Between each end of a coil's plastic spool and the bent steel yoke round it there is a nominal gap of 0.8 mm, which has to be filled with something that insulates and gives way when the yoke comes out tight. The spool's flange is 34.5 mm across, with the mark of its moulding gate inside a 20 mm circle, and a 15 mm steel sleeve passes through the middle; on one side the yoke's inside bend, of 3 mm radius, begins 15.5 mm from the axis. The coil takes up to 12 W continuously at up to 52 °C ambient and is cast in epoxy afterwards; two are used in each, 3,000 a year.

A bent yoke varies more than a moulded spool, so the filler between them has to be soft. Silicone yields, insulates and stands the heat of a coil that is always on. A flat ring is cut from sheet without a mould.

The thickness is 0.8 mm, the nominal gap, so a yoke that comes out narrower squeezes rubber, which presses on the spool's flange far more softly than steel would.

The outside is 34.5 mm, the same as the flange, so the flange is cushioned right out to its edge. On the bend's side this reaches 1.75 mm past the start of the curve, where the steel has risen by about 0.6 mm. The rubber gives way there; a stiff washer of this size would ride up on the bend.

The 20 mm bore leaves the gate's mark free, so a small stub can't tilt the spool, and it clears the 15 mm sleeve by 2.5 mm all round.

The part in FreeCAD (millimetres):

```python
"""Coil cushion."""

import FreeCAD as App
import Part
from FreeCAD import Vector

BOBBIN_D = 34.5
CUSHION_BORE = 20
CUSHION_T = 0.8


def ring(d, bore, low, high):
    base = Vector(0, 0, low)
    outer = Part.makeCylinder(d / 2, high - low, base)
    return outer.cut(Part.makeCylinder(bore / 2, high - low, base))


result = ring(BOBBIN_D, CUSHION_BORE, 0, CUSHION_T)
Part.show(result)
```
